Rear end wall of a welded hydraulic tank on a mobile machine, 150 a year. Measure y from the inner face of the tank's inboard wall and z from the top of its floor, in mm.

The outboard wall's inner face is at y 156, and the hood's underside at z 227. Walls and hood are 2 mm sheet. The floor is 3 mm plate; at the drain its edge is flush with this wall's outer face, and the drain's bar is welded to both. A 2 mm baffle meets this wall at y 64 to 66. A sight-glass port, 34 in diameter, is welded through at y 130, z 172. The drain is a 22 mm square bar with a 14.5 bore, welded outside at y 15, z 8; the last oil must run out through it. The tank breathes, so only the oil's head loads the wall, 2 kPa at most. All seams must be oil-tight.

With 2 kPa on a 156 mm span, a 2 mm wall sees about 0.5 x 0.002 x 156² / 2² = 6 MPa. Welding decides the thickness, then, and matching the 2 mm neighbours gives even heat on both sides of the seams with them. The floor, port and drain bar are thicker, so there the arc is held toward them. DC01 is clean cold-rolled sheet that welds well.

The piece is a flat laser-cut rectangle, 156 x 227, that drops between the two walls and under the hood. It needs no bends.

The port's hole is 34.4, which leaves 0.4 mm to slip the port in before welding. For the drain I cut a slot 15 mm wide and 15 mm high that is open at the bottom edge, so no sill in the wall holds back oil or sludge. The square bar covers it with 3.5 mm to spare on each side for the weld.

CAD program (build123d, mm):

```python
"""Tank rear. Drawn flat: x is the brief's y + 202, y is the brief's z + 363, and z runs from the outer face into the tank."""

import math
from functools import cache
from build123d import *

WELD_PLAY = 0.4  # a cut hole over the boss that is welded into it
TRAY_TOP = 360
TANK_Y = (200, 360)
TANK_TOP = 592
TANK_T = 2
TANK_LOW = TRAY_TOP + 3
SIGHT_GLASS_AT = (332, 535)
DRAIN_Y = 217
PORT_D = 34


def eased(points, radii, closed=True):
    """A wire through points, each corner rounded by its radius."""
    points, ends, edges = [Vector(p) for p in points], [], []
    for k, (p, r) in enumerate(zip(points, radii)):
        a, b = (points[k - 1] - p).normalized(), (points[(k + 1) % len(points)] - p).normalized()
        back = r / math.tan(math.radians(a.get_angle(b)) / 2) if r else 0
        ends.append((p + a * back, p + b * back, -a))
    for k, (start, end, way) in enumerate(ends):
        if radii[k]:
            edges.append(Edge.make_tangent_arc(start, way, end))
        if (closed or k + 1 < len(ends)) and (ends[(k + 1) % len(ends)][0] - end).length > 1e-6:
            edges.append(Edge.make_line(end, ends[(k + 1) % len(ends)][0]))
    return Wire(edges)


def outline(*corners):
    """A face from corners (x, y) or (x, y, radius)."""
    if sum(a[0] * b[1] - a[1] * b[0] for a, b in zip(corners, corners[1:] + corners[:1])) < 0:
        corners = corners[::-1]
    return Face(eased([c[:2] for c in corners], [c[2] if len(c) > 2 else 0 for c in corners]))


def oblong(x0, x1, y0, y1, r=0):
    return outline((x0, y0, r), (x1, y0, r), (x1, y1, r), (x0, y1, r))


def discs(d, *centres):
    return [Pos(*c) * Face(Wire.make_circle(d / 2)) for c in centres]


def plate(face, thick, *openings):
    with BuildPart() as part:
        with BuildSketch():
            add(face)
            for opening in openings:
                add(opening, mode=Mode.SUBTRACT)
        extrude(amount=thick)
    return part.part


def about(middle, wide):
    return middle - wide / 2, middle + wide / 2


@cache
def make_tank_rear():
    return plate(oblong(TANK_Y[0] + TANK_T, TANK_Y[1] - TANK_T, TANK_LOW, TANK_TOP - TANK_T), TANK_T, discs(PORT_D + WELD_PLAY, SIGHT_GLASS_AT), oblong(*about(DRAIN_Y, 15), TANK_LOW - 10, TANK_LOW + 15, 5))


result = make_tank_rear()
```
